This is the rolling part of a robot's forearm: it carries the wrist, turns it and lets cables through. Distances run back from the wrist's joint face.

- Wrist: 180 mm recess, 6 mm deep; twelve M10 threads on a 222 mm circle.
- Lip seal for a 170 mm shaft: 330 to 342 mm.
- Taper roller bearings: 140 × 190 × 32 at 346 to 378 mm, 100 × 140 × 25 at 698 to 723 mm.
- A spacer of 100.2 mm bore follows, then a gear wheel whose 100 mm hub bore covers the last 4 mm. Its joint face is at 751 mm, with five 10 mm dowels on an 80 mm circle and two M10 screws per dowel, 23° to each side. An O ring of 57 mm bore seals on the end face.
- Four cables, up to 8 mm.
- Outside, with the joint at its zero: two M6 threads for equipment on the left, 24 mm apart, at 150 mm; 140° on from them over the top, an 8 mm gauge hole, 6 mm deep, at 316 mm, in line with the arm's at 346 mm.
- Bending at the front bearing 2.7 kN m at rest; torque 2.1 kN m peak.
- 1,000 a year.

Bearings, seal and joints fix a row of diameters from 100 to 246 mm. Turned from solid, most of the bar would become chips. A ductile iron casting on one core comes close to shape and is stiff, and its journals can be ground.

The front tube is 192 mm outside with a 10 mm wall, since a large diameter gives the most stiffness for its mass. The highest bending stress is just behind the front bearing, 128 mm outside and about 104 mm inside: 2.5 × 10⁶ / 115,000 = 22 MPa. So deflection matters, not strength.

Toward the rear the core narrows to 52 mm. That passes the cables, leaves a face for the O ring, and gives the end enough wall for ten M10 threads and five dowel holes. The dowels carry the peak torque.

Journals of 100.02 and 140.04 mm and the seal's track are ground in one chucking, so they run true to each other. The track is plain iron, and may wear in time.

CAD program (CadQuery, mm):

```python
"""Tube shaft, along z. The wrist's joint face lies at z = 400, and the brief's distances run from there toward -z."""

import math
import cadquery as cq

LEAD_IN = 1
WIDE_PLAY = 0.08
PRESS = 0.04
LIGHT_PRESS = 0.02
PITCH = {3: 0.5, 4: 0.7, 5: 0.8, 6: 1, 8: 1.25, 10: 1.5, 12: 1.75, 16: 2, 24: 3}
CLEARANCE = {3: 3.4, 4: 4.5, 5: 5.5, 6: 6.6, 8: 9, 10: 11, 12: 13.5, 16: 17.5}
SEAL_LEAD = 3  # length to height of the cone that leads a seal's lip onto its track, DIN 3760
GAUGE_D, GAUGE_DEPTH, GAUGE_4_ANGLE = 8, 6, 140
BARREL_FRONT = 70
GEAR_4_X = -323
TUBE_R, TUBE_FLANGE_X, TUBE_FLANGE_R, TUBE_FLANGE_T, TUBE_PILOT, TUBE_SEAL_D, TUBE_BORE = 96, 400, 123, 25, 180, 170, 52
SPIGOT = 6
FRONT_BEARING, FRONT_BEARING_X = (140, 190, 32), 22  # taper roller bearing 32928
MAIN_BEARING = (100, 140, 25)  # taper roller bearing 32920
SPACER_LENGTH = 24
OUTPUT_HUB = 4
OUTPUT_WEB = 20
OUTPUT_CIRCLE = 80
WHEEL_DOWEL, WHEEL_DOWEL_COUNT, WHEEL_SCREW_ANGLE = (10, 24), 5, 23  # a screw on each side of each dowel
CORNER_CHAMFER = 2


def polar(radius, angle):
    return radius * math.cos(math.radians(angle)), radius * math.sin(math.radians(angle))


def turned(profile):
    """A profile (radius, height) revolved about z. Corners between the ends may be (radius, height, rounding)."""
    path = cq.Workplane("XZ").moveTo(*profile[0])
    for before, spot, after in zip(profile, profile[1:], profile[2:]):
        if len(spot) == 3:
            corner, radius = cq.Vector(*spot[:2]), spot[2]
            a = (cq.Vector(*before[:2]) - corner).normalized()
            b = (cq.Vector(*after[:2]) - corner).normalized()
            half = a.getAngle(b) / 2
            leg = radius / math.tan(half)
            start, end = corner + a * leg, corner + b * leg
            middle = corner + (a + b).normalized() * (radius / math.sin(half) - radius)
            path = path.lineTo(start.x, start.y).threePointArc((middle.x, middle.y), (end.x, end.y))
        else:
            path = path.lineTo(*spot)
    return path.lineTo(*profile[-1]).close().revolve(360, (0, 0, 0), (0, 1, 0))


def tapped(m, depth):
    """Cutter for a tapped hole that goes down from the origin."""
    core = round(m - PITCH[m] + 0.01, 1) / 2
    cone = core / math.tan(math.radians(70))
    tip = round(depth + 3 * PITCH[m] + cone, 1)  # 3 pitches of plain hole under a thread
    return turned([(0, -tip), (core, cone - tip), (core, -depth), (m / 2, -depth), (m / 2, 0.5), (0, 0.5)]).val()


def reamed(d, depth, point=140):
    """Cutter for a reamed hole that goes down from the origin."""
    cone = round(d - 0.1, 1) / 2 / math.tan(math.radians(point / 2))
    tip = round(depth + 2 + cone, 1)
    return turned([(0, -tip), (d / 2, cone - tip), (d / 2, 0.5), (0, 0.5)]).val()


TUBE_END = GEAR_4_X - SPACER_LENGTH - OUTPUT_HUB
TUBE_SHOULDER, TUBE_COLLAR = FRONT_BEARING_X + FRONT_BEARING[2], BARREL_FRONT + 4
MAIN_JOURNAL, FRONT_JOURNAL, WHEEL_PILOT = MAIN_BEARING[0] + LIGHT_PRESS, FRONT_BEARING[0] + PRESS, MAIN_BEARING[0] - LIGHT_PRESS  # m5, n6 and g5
TUBE_JOURNALS = [
    (WHEEL_PILOT / 2 - CORNER_CHAMFER, TUBE_END),
    (WHEEL_PILOT / 2, TUBE_END + CORNER_CHAMFER),
    (WHEEL_PILOT / 2, GEAR_4_X),
    (MAIN_JOURNAL / 2, GEAR_4_X),
    (MAIN_JOURNAL / 2, -290),
    (MAIN_JOURNAL / 2 + 1, -289),
    (64, 10),
    (FRONT_JOURNAL / 2, 20),
    (FRONT_JOURNAL / 2, TUBE_SHOULDER),
    (TUBE_SEAL_D / 2 - 1, TUBE_SHOULDER),
    (TUBE_SEAL_D / 2, TUBE_SHOULDER + SEAL_LEAD),
    (TUBE_SEAL_D / 2, TUBE_COLLAR),
]
TUBE_FLANGE = [(TUBE_FLANGE_R, TUBE_FLANGE_X - TUBE_FLANGE_T), (TUBE_FLANGE_R, TUBE_FLANGE_X), ((TUBE_PILOT - WIDE_PLAY) / 2, TUBE_FLANGE_X),
               ((TUBE_PILOT - WIDE_PLAY) / 2, TUBE_FLANGE_X + SPIGOT - 2), (TUBE_PILOT / 2 - LEAD_IN, TUBE_FLANGE_X + SPIGOT - 1)]
TUBE_SKIN = [(TUBE_R + 6, TUBE_COLLAR), (TUBE_R + 6, 96, 4), (TUBE_R, 104, 8), (TUBE_R, 340, 30), (TUBE_R + 5, 362, 10), (TUBE_R + 5, TUBE_FLANGE_X - TUBE_FLANGE_T)]

tube_shaft_rib = (
    cq.Workplane("YZ", origin=(TUBE_R - 10, 0, 225))
    .sketch()
    .rect(52, 250)
    .vertices()
    .fillet(12)
    .finalize()
    .extrude(14, taper=6)
    .faces(">X")
    .edges()
    .fillet(3)
)

tube_shaft_room = turned([(0, TUBE_END - 50), (TUBE_BORE / 2, TUBE_END - 50), (TUBE_BORE / 2, -315), (38, -290), (54, 50, 20), (TUBE_R - 10, 112, 20),
                          (TUBE_R - 10, 350), (78, 375), (78, TUBE_FLANGE_X + 60), (0, TUBE_FLANGE_X + 60)])

shaft = (
    turned([(0, TUBE_END), *TUBE_JOURNALS, *TUBE_SKIN, *TUBE_FLANGE, (0, TUBE_FLANGE[-1][1])])
    .union(tube_shaft_rib)
    .cut(tube_shaft_room)
)

# wheel screws and dowels
wheel_face = cq.Plane(origin=(0, 0, TUBE_END), xDir=(1, 0, 0), normal=(0, 0, -1))
wheel_thread = tapped(10, 35 - OUTPUT_WEB + 2 * PITCH[10])
for angle in (-WHEEL_SCREW_ANGLE, WHEEL_SCREW_ANGLE):
    shaft = shaft.cut(
        cq.Workplane(wheel_face)
        .polarArray(OUTPUT_CIRCLE / 2, angle, 360, WHEEL_DOWEL_COUNT)
        .eachpoint(wheel_thread, True)
    )
shaft = shaft.cut(
    cq.Workplane(wheel_face)
    .polarArray(OUTPUT_CIRCLE / 2, 0, 360, WHEEL_DOWEL_COUNT)
    .eachpoint(reamed(WHEEL_DOWEL[0], WHEEL_DOWEL[1] / 2), True)
)

# wrist screws
shaft = shaft.cut(
    cq.Workplane("XY", origin=(0, 0, TUBE_FLANGE_X))
    .polarArray(222 / 2, 15, 360, 12)
    .circle(CLEARANCE[10] / 2)
    .extrude(-TUBE_FLANGE_T - 0.4)
)

# equipment threads
shaft = shaft.cut(
    cq.Workplane("YZ", origin=(TUBE_R + 4, 0, 250))
    .pushPoints([(-12, 0), (12, 0)])
    .eachpoint(tapped(6, 8), True)
)

# A two-pin gauge enters the pair at the axis's zero, where the resolver's turn count is set
gauge_plane = cq.Plane(
    origin=(*polar(TUBE_R + 6, GAUGE_4_ANGLE), TUBE_COLLAR + 10),
    xDir=(0, 0, 1),
    normal=(*polar(1, GAUGE_4_ANGLE), 0),
)
shaft = shaft.cut(
    cq.Workplane(gauge_plane)
    .pushPoints([(0, 0)])
    .eachpoint(reamed(GAUGE_D, GAUGE_DEPTH, point=118), True)
)

result = shaft
```
